Two joints of a small robot arm are held in line by a hollow link. Datum: the end face of the lower joint's collar, with the link's axis upwards.

1. Lower collar: bore 81 mm, 12.5 mm deep, 89.6 mm outside behind its band. Eight radial countersunk holes for M4, 5.25 mm from its end.
2. Upper collar: its end face lies at 127.05 mm. Bore 68 mm, 9.5 mm deep, 75.6 mm outside behind its band. Eight holes for M3, 3.75 mm from its end.
3. Holes start 22.5° off a common line. On that line each collar has a slot 2.52 mm wide and 3.5 mm deep, open at its end, to fix the angle.
4. M3 screws reach 5.75 mm into the link, and must not touch the wires inside.
5. A wire coil about 40 mm across is stowed by hand from the upper end.
6. Bending up to 100 N m; little deflection.
7. 3,000 a year.

The M3 screws set the wall. They reach 5.75 mm into the upper spigot, so a straight 56 mm bore leaves 5.98 mm there: full thread, and no screw tip among the wires. The same bore takes the coil and a hand's fingers.

Between the ends the tube is 66 mm outside. At 100 N m that gives 100,000 × 33 / 448,700 = 7.4 MPa, so strength is ample and the 5 mm wall serves stiffness.

It is turned from 6061-T6 in one piece, because spigots, shoulders and flares are all round. The spigots are 80.96 and 67.96 mm across, 0.04 mm under their bores, and end 0.5 mm short of the collars' floors, so that the shoulders seat. They flare out to the collars' 89.6 and 75.6 mm.

A 2.5 mm pin pressed in beside each shoulder enters the collar's slot. The lower M4 threads are blind.

The part in OpenSCAD (millimetres):

```openscad
// Upper arm tube.

$fn = 96;

UPPER_ARM = 243.55;
UPPER_ASIDE = 120;  // this tube's axis from the axis of the arm's base joint
LEAD = 0.4;  // lead-in chamfer
SLIP = 0.02;  // play a side at pilots and bonded seats
DOWEL_TIGHT = 0.01;
KEY_D = 2.5;
KEY_LONG = 6;
SEAM_GAP = 0.5;  // between a collar and the housing that turns against it
BAND_DEEP = 1.5;
NECK_UNDER = 0.2;  // ports and tube flares lie this much under the barrel's radius
SEAM_SINK = 0.25;
SPIGOT_OVER = 2;  // the collars' bores reach this far past the band's length; the spigots end SEAM_GAP short of their floors
KEY_BACK = 1.8;
KEY_OUT = 2;

// Large joint, at the lower end
LARGE_R = 45;  // barrel
LARGE_RIM = -56;  // z of the output end
LARGE_BAND = 10.5;  // length of the collar under a band
LARGE_SOCKET_R = 40.5;  // bore of that collar
LARGE_SEAM_SCREW = [4, 10, 8];  // thread, length, count
LARGE_PITCH = 0.7;

// Medium joint, at the upper end
MEDIUM_R = 38;
MEDIUM_BAND = 7.5;
MEDIUM_SOCKET_R = 34;
MEDIUM_SEAM_SCREW = [3, 8, 8];

SHOULDER_PORT = UPPER_ASIDE + LARGE_RIM - SEAM_GAP - LARGE_BAND;
ELBOW_PORT = 45.5;
TUBE_R = 33;
TUBE_BORE_R = 28;
LOWER_FLARE = 14.5;
UPPER_FLARE = 7.5;
TUBE_LONG = UPPER_ARM - SHOULDER_PORT - LARGE_BAND - ELBOW_PORT - MEDIUM_BAND;  // between the shoulders

eps = 0.01;

function unit(v) = v / norm(v);
function xy(p) = [p[0], p[1]];

// Arc of radius r that rounds the corner b between a and c.
function fillet(a, b, c, r, steps = 6) =
    let (
        u = unit(a - b),
        v = unit(c - b),
        half = acos(u * v) / 2,
        centre = b + unit(u + v) * r / sin(half),
        first = b + u * r / tan(half) - centre,
        start = atan2(first[1], first[0]),
        sweep = sign(cross(v, u)) * (180 - 2 * half)
    )
    [for (i = [0:steps]) centre + r * [cos(start + sweep * i / steps), sin(start + sweep * i / steps)]];

// The section of a round piece, from corners [r, z] or [r, z, fillet].
module half_section(points) {
    n = len(points);
    polygon([
        for (i = [0:n - 1])
            let (p = points[i])
            each p[2]
                ? fillet(xy(points[(i + n - 1) % n]), xy(p), xy(points[(i + 1) % n]), p[2])
                : [xy(p)]
    ]);
}

// One end of the tube, from the bore round the spigot to the flare; z = 0 is the shoulder.
function end_profile(r, band, socket_r, flare) =
    let (
        spigot = socket_r - SLIP,
        tip = SEAM_GAP - band - SPIGOT_OVER,
        neck_r = r - NECK_UNDER
    )
    [
        [TUBE_BORE_R, tip + 0.5],
        [TUBE_BORE_R + 0.5, tip],
        [spigot - LEAD, tip],
        [spigot, tip + LEAD],
        [spigot, 0],
        [neck_r, 0],
        [neck_r, 1.5, 1.5],
        [TUBE_R, flare, 4]
    ];

module tube_body() {
    low = end_profile(LARGE_R, LARGE_BAND, LARGE_SOCKET_R, LOWER_FLARE);
    high = end_profile(MEDIUM_R, MEDIUM_BAND, MEDIUM_SOCKET_R, UPPER_FLARE);
    rotate_extrude($fn = 180)
        half_section(concat(
            low,
            [for (i = [len(high) - 1:-1:0]) [high[i][0], TUBE_LONG - high[i][1], high[i][2]]]
        ));
}

// A radial hole, from its mouth at radius r towards the axis.
module radial_hole(r, z, d, depth) {
    translate([r + eps, 0, z])
        rotate([0, -90, 0])
            cylinder(d = d, h = depth + eps);
}

// The radial pin that clocks a seam; it stands on the end's x.
module key_hole(socket_r) {
    radial_hole(socket_r - SLIP, -KEY_BACK, KEY_D - 2 * DOWEL_TIGHT, KEY_LONG - KEY_OUT);
}

// Places round a seam, half a step off x.
module seam_places(count) {
    for (k = [0:count - 1])
        rotate([0, 0, (k + 0.5) * 360 / count])
            children();
}

module lower_holes() {
    thread = LARGE_SEAM_SCREW[0];
    collar_r = LARGE_R - BAND_DEEP;
    depth = LARGE_SEAM_SCREW[1] - (collar_r - LARGE_SOCKET_R) + SEAM_SINK + 1.2;
    seam_places(LARGE_SEAM_SCREW[2]) {
        radial_hole(LARGE_SOCKET_R - SLIP, -LARGE_BAND / 2, thread, depth);
        radial_hole(LARGE_SOCKET_R - SLIP, -LARGE_BAND / 2, thread - LARGE_PITCH, depth + 3 * LARGE_PITCH);
    }
    key_hole(LARGE_SOCKET_R);
}

module upper_holes() {
    wall = MEDIUM_SOCKET_R - TUBE_BORE_R;
    seam_places(MEDIUM_SEAM_SCREW[2])
        radial_hole(MEDIUM_SOCKET_R - SLIP, -MEDIUM_BAND / 2, MEDIUM_SEAM_SCREW[0], wall + 0.5);
    key_hole(MEDIUM_SOCKET_R);
}

difference() {
    tube_body();
    lower_holes();
    translate([0, 0, TUBE_LONG])
        rotate([180, 0, 0])
            upper_holes();
}
```
